- Middle third of a 14.8 m overhead beam that carries a travelling loader. 60 a year.
- Datum: centre of the part; x along the beam, z up. Neighbouring modules start at x = ±2,471; the ends must not touch.
- Front: guide seats are welded on, up to 116 mm above and below the middle; their outer edges may overhang a corner radius by 7 mm.
- Back, column: eight M16 at x = ±170 and ±245, z = ±70.
- Back, joint plates: M16 at x = ±2,060, ±2,180, ±2,300 and ±2,420, z = ±70; 12 mm dowels at x = ±2,380, z = 0.
- Back, pan hangers: M10 at x = ±860 ± 35, z = ±70.
- Top, cable trough: M10 at x = −2,070 ± 15 and 400 ± 15, 18 mm in front of the middle.
- Top and bottom, inner joint bars: M12 screws every 30 mm, from x = ±2,320 to ±2,440.
- Load 7.85 kN, moving, 290 mm in front of the middle. A 7 m span of this section may sag 4 mm. Bending at the joints up to 12.5 kN m.

Sag sets the section. A hot-finished box of S355, 267 × 102 mm with 15.9 mm wall, has I = 78 × 10⁶ mm⁴. PL³/48EI then gives 3.4 mm over 7 m, against the 4 mm allowed. The stress is low: 12.5 kN m over 584 cm³ is 21 MPa.

A closed box also resists the twist from a load that hangs in front of it, which an I-beam of this size would do poorly.

The wall does a second job. Nobody can hold a nut inside a 4.9 m tube, so the back and top are tapped, and 15.9 mm gives an M16 screw one diameter of thread. The holes for the inner bars are plain, 13.5 mm, because the thread is in the bars.

The tube is sawn to 4,938 mm, which leaves 2 mm at each joint. All holes are drilled in a jig, so that the column, plate and dowel patterns agree from module to module.

CAD program (FreeCAD, mm):

```python
"""Middle beam tube."""

import FreeCAD as App
import Part
from FreeCAD import Vector

INCH = 25.4
BACK = Vector(0, 1, 0)
FRONT = Vector(0, -1, 0)
UP = Vector(0, 0, 1)
DOWN = Vector(0, 0, -1)
BOTH = (-1, 1)
CLEAR = {3: 3.4, 4: 4.5, 5: 5.5, 6: 6.6, 8: 9, 10: 11, 12: 13.5, 16: 17.5}
DOWEL_D = 12
REAM_STEP = 0.03
DOWEL_TIGHT = DOWEL_D - REAM_STEP
SPAN = 7000
COLUMNS_X = (-SPAN, 0, SPAN)
MODULE_L = 4940
MODULES_X = (-MODULE_L, 0, MODULE_L)
BEAM_END = 1.5 * MODULE_L
BEAM_H, BEAM_D, BEAM_WALL = 10.5 * INCH, 4 * INCH, 5 / 8 * INCH
BEAM_R, SEAM = 1.5 * BEAM_WALL, 2  # hot-finished section, EN 10210; sawn ends don't touch
SEAT_Y = -474
SEAT_T = 18
BEAM_Y = SEAT_Y + SEAT_T + BEAM_D / 2
HEAD_BOLTS = [(side * x, z) for side in BOTH for x in (170, 245) for z in (-70, 70)]
JOINT_DOWEL_X = 90
JOINT_BOLTS = [(side * x, z) for side in BOTH for x in (50, 170, 290, 410) for z in (-70, 70)]
JOINT_BAR_SCREWS = [(side * x, 0) for side in BOTH for x in range(30, 160, 30)]
JOINTS_X = (-MODULE_L / 2, MODULE_L / 2)
LENGTH_L = MODULE_L / 2  # one length of seat, rail or trough
LENGTHS_X = [(k - 2.5) * LENGTH_L for k in range(6)]
X_LEFT, X_RIGHT = -13390, 25  # the loader's travel from its start, to the left and right, at which it meets its end stops; both stops are on the outer modules
X_ABSORBER = (48, 170, 80, 18)
BUTTON_L = 10
COLLAR_L = 8
X_STOP_SIZE = (130, 27.5, 47)
X_STOP_Z = -55.25
X_STOP_SCREWS = (-46, 0, 46)
X_STOP_DOWELS = (-23, 23)
HOLDER_X = -29
HOLDER_L = 70
PAN_HALF, STATION_HALF, END_BAY = 860, 1225, 1590
LAST_JOINT = PAN_HALF + 4 * STATION_HALF
HANGERS_X = sorted(side * x for side in BOTH for x in (PAN_HALF, PAN_HALF + 2 * STATION_HALF, LAST_JOINT, LAST_JOINT + END_BAY))
HANGER_BOLTS = [(a * 35, b * 70) for a in BOTH for b in BOTH]
BRACKET_IN = 400
BRACKETS_X = [x - LENGTH_L / 2 + BRACKET_IN for x in LENGTHS_X] + [BEAM_END - BRACKET_IN]
BRACKET_SCREW_X = 15
BRACKET_SCREW_Y = -423
ARM_PITCH = 660
ARM_2_X = 6945
ARMS_X = (ARM_2_X - ARM_PITCH, ARM_2_X)
X_BUTTON = HOLDER_L / 2 + COLLAR_L + X_ABSORBER[2] + BUTTON_L
X_STOPS_X = [x + HOLDER_X + end + side * (X_BUTTON + X_STOP_SIZE[0] / 2) for side, x, end in zip(BOTH, ARMS_X, (X_LEFT, X_RIGHT))]


def holes(points, way, d, depth):
    return [Part.makeCylinder(d / 2, depth, Vector(*p), way) for p in points]


def rounded_bar(length, w, h, radius):
    bar = Part.makeBox(length, w, h, Vector(-length / 2, -w / 2, -h / 2))
    return bar.makeFillet(radius, [e for e in bar.Edges if abs(e.Length - length) < 0.001])


middle = MODULES_X[1]


def mine(centres, pattern):
    return [(c + x - middle, v) for c in centres for x, v in pattern if abs(c + x - middle) < MODULE_L / 2]


dowels = mine(JOINTS_X, [(side * JOINT_DOWEL_X, 0) for side in BOTH])

tube = rounded_bar(MODULE_L - SEAM, BEAM_D, BEAM_H, BEAM_R)
tube = tube.cut(rounded_bar(MODULE_L - SEAM, BEAM_D - 2 * BEAM_WALL, BEAM_H - 2 * BEAM_WALL, BEAM_R - BEAM_WALL))

drills = []
for d, places in ((16, mine(COLUMNS_X, HEAD_BOLTS) + mine(JOINTS_X, JOINT_BOLTS)), (10, mine(HANGERS_X, HANGER_BOLTS)), (DOWEL_TIGHT, dowels)):
    drills += holes([(x, BEAM_D / 2, z) for x, z in places], FRONT, d, BEAM_WALL)
drills += holes([(x, y, BEAM_H / 2) for x, y in mine(BRACKETS_X, [(side * BRACKET_SCREW_X, BRACKET_SCREW_Y - BEAM_Y) for side in BOTH])], DOWN, 10, BEAM_WALL)
drills += holes([(x, y, -BEAM_H / 2) for x, y in mine(JOINTS_X, JOINT_BAR_SCREWS)], UP, CLEAR[12], BEAM_H)
for d, places in ((12, X_STOP_SCREWS), (DOWEL_TIGHT, X_STOP_DOWELS)):
    drills += holes([(x, -BEAM_D / 2, z) for x, z in mine(X_STOPS_X, [(u, X_STOP_Z) for u in places])], BACK, d, BEAM_WALL)

result = tube.cut(drills)
Part.show(result)
```
